- Keeps a slack cable in the groove of a pulley at an arm's end, and forms the seat by which the pulley's side plates join the arm.
- Datum: the pulley's axis; angles upwards from the horizontal on the arm's side, as the arm stands at rest. They turn with the arm when it is pressed.
- Pulley: 110 mm across; cable 5 mm.
- Side plates: 4 mm thick, 51.4 mm apart, welded along both edges.
- Arm: tube of 60.3 mm, rising 6° away from the pulley. It is mitred to a flat face square to the 34° direction, 63 mm from the datum. The tube's axis meets that face 69 mm below the point nearest the datum.
- At rest, the cable touches the groove from 4° to 107°; pressed, from 23° to 167°. It must run free.
- Load: up to 3.6 kN from the pulley into the arm.
- Yearly quantity: 1,500.

Both jobs fit one strip: a curve over the pulley, running out into a flat for the arm.

The inside radius is 58 mm, 3 mm off the pulley's rim. A 5 mm cable cannot slip through that gap. The curve spans 34° to 126°, over the top of the wheel. At rest the cable leaves the groove at 107°, and at the guard's end it still passes about 5 mm inside.

The flat is 112 mm long. Mitred at 28°, the arm's tube covers 60.3 / cos 28° = 68 mm of it, from 35 to 103 mm along, so the joint ends on flat metal with 9 mm beyond. The tube is wider than the strip, and its sides come over the side plates' edges.

I use 5 mm S355, 51.4 mm wide to fill the space between the side plates. It is a plain laser-cut strip, rolled over part of its length, and needs no tool of its own.

The part in OpenSCAD (millimetres):

```openscad
// Guard.

$fn = 180;

SLIP = 0.6;  // between welded plates and the pulleys that go in between them
WIDE_STACK = 50.8;
TAIL_GAP = WIDE_STACK + SLIP;

// outside, about the tail pulley
GUARD_R = 63;
GUARD_T = 5;
GUARD_FROM = 126;
GUARD_TO = 34;
GUARD_LEG = 112;

inner_r = GUARD_R - GUARD_T;

function polar(r, angle) = [r * cos(angle), r * sin(angle)];

function arc(r, from, to) =
    let (steps = ceil($fn * abs(to - from) / 360))
    [for (i = [0:steps]) polar(r, from + (to - from) * i / steps)];

module guard() {
    leg = polar(GUARD_LEG, GUARD_TO - 90);

    linear_extrude(height = TAIL_GAP, center = true)
        polygon(concat(
            arc(GUARD_R, GUARD_FROM, GUARD_TO),
            [polar(GUARD_R, GUARD_TO) + leg, polar(inner_r, GUARD_TO) + leg],
            arc(inner_r, GUARD_TO, GUARD_FROM)
        ));
}

guard();
```
